Hold a prosthetic thumb in its working position until the wearer presses a release. The pawl turns on a 3.96 mm pin on the thumb's blade; measure from that pin, across toward the back of the hand and up toward the fingertips.

It holds a tooth on the driven carrier: top middle at (5.75, -2.6), 2.3 mm wide there, 2 mm high, flanks sloping 8° each. A full grip presses the tooth's front flank against the pawl with 220 N. A release pin's head, 7.96 mm across, at (4.3, -10.3), blocks the pawl from turning; it covers 2.4 mm above the blade and moves 3 mm away when pressed.

With the head gone, the grip must open the pawl by itself. When the thumb is pushed back about its hinge at (6.5, -27.1), the tooth must close the pawl again. The carrier lies from 0.1 to 5.1 mm above the blade. The pivot pin has a head, its underside 3.35 mm above the blade; between it and the pawl goes an O-ring, 4 mm bore and 1 mm cord, squeezed to 0.85 mm. 800 a year; sweat is possible.

The hook needs a hard edge that does not rust: 420 stainless, milled from flat bar, hardened, with its 4 mm bore ground. It is 2.5 mm thick: the 3.35 mm under the pivot pin's head, less 0.85 mm for the O-ring. That also meets the release pin's head over its full 2.4 mm.

The hook reaches 1.1 mm down the tooth's front flank, with 0.05 mm of play. It lies below the pivot and the flank slopes, so the load tries to open it, with a lever of about 4.1 mm. The tail meets the head 10.3 mm from the pivot, which therefore feels at most 220 × 4.1 / 10.3 = 88 N; friction should bring that near a quarter of the hook's load. Once the head has moved, only the light friction of an O-ring holds the pawl.

Behind the tooth a heel reaches 1.6 mm down, deeper than the hook. The returning tooth meets it first and swings the pawl shut.

Above the tooth 3.8 mm of steel remains, stressed to about 145 MPa. The tail is about 2.7 mm wide at its root, at about 100 MPa.

The part in CadQuery (millimetres):

```python
"""Pawl. Once the release pin's head is pressed past its tail, the grip cams it open. It stays open on its O-ring until the horn meets its heel and shuts it, and the head clicks home.

The horn is the end of the carrier that bears the tooth. The places below are counted from the hand's own origin, seen from the side; the part itself is drawn about its pin, with x toward the back of the hand and y toward the fingertips."""

import math
import cadquery as cq

PAWL_PIVOT = (-34.5, 119.3)
PIN_D = 4
HORN_TOP = (-28.75, 116.7)
HORN_W = 2.3
HORN_FLANK = 8
HOOK_DEPTH = 1.1
HOOK_PLAY = 0.05
HEEL_DEPTH = 1.6
PAWL_THROAT = 0.9
PAWL_TAIL = [(-36.3, 107.6, 0.8), (-34.17, 107.6, 0.5), (-34.3, 112.4, 2)]
PAWL_NOSE = [(-26.7, HORN_TOP[1] - HOOK_DEPTH, 0.5), (-24.7, 117, 0.8), (-26.5, 120.8, 3), (-38.7, 123.9, 3.5)]
PAWL_T = 2.5


def polar(radius, degrees, centre=(0, 0)):
    return (centre[0] + radius * math.cos(math.radians(degrees)), centre[1] + radius * math.sin(math.radians(degrees)))


def about(point, origin):
    """A place in the side view, measured from a piece's own origin."""
    return (point[0] - origin[0], point[1] - origin[1], *point[2:])


def bearing_of(point, origin):
    return math.degrees(math.atan2(point[1] - origin[1], point[0] - origin[0]))


def rounded(corners, origin=(0, 0)):
    """The outline of a polygon whose corners (x, y, radius) run counter-clockwise."""
    corners = [about(c, origin) for c in corners]
    outline = cq.Workplane("XY")
    for k, corner in enumerate(corners):
        arriving = bearing_of(corner, corners[k - 1])
        leaving = bearing_of(corners[(k + 1) % len(corners)], corner)
        turn = (leaving - arriving + 180) % 360 - 180
        radius = math.copysign(corner[2], turn)
        reach = radius * math.tan(math.radians(turn / 2))
        start = polar(-reach, arriving, corner)
        middle = polar(radius / math.cos(math.radians(turn / 2)) - radius, arriving + turn / 2 + 90, corner)
        end = polar(reach, leaving, corner)
        outline = outline.lineTo(*start) if k else outline.moveTo(*start)
        outline = outline.threePointArc(middle, end)
    return outline.close()


def on_horn(side, depth, off=0):
    """A place so far under the top of the horn's tooth, and so far off its front (side 1) or back flank."""
    return (HORN_TOP[0] + side * (HORN_W / 2 + depth * math.tan(math.radians(HORN_FLANK)) + off), HORN_TOP[1] - depth)


def pawl_outline():
    fork = [(*on_horn(-1, HEEL_DEPTH, HOOK_PLAY), 0.3), (*on_horn(-1, -PAWL_THROAT, HOOK_PLAY), 0.8), (*on_horn(1, -PAWL_THROAT, HOOK_PLAY), 0.8), (*on_horn(1, HOOK_DEPTH, HOOK_PLAY), 0.3)]
    return rounded(PAWL_TAIL + fork + PAWL_NOSE, PAWL_PIVOT)


result = (
    pawl_outline()
    .extrude(PAWL_T)
    .faces(">Z")
    .workplane(origin=(0, 0, 0))
    .hole(PIN_D)
    # the lead-in at both mouths of the pin's hole
    .edges(cq.selectors.BoxSelector((-1, -1, -1), (1, 1, PAWL_T + 1)))
    .chamfer(0.2)
)
```
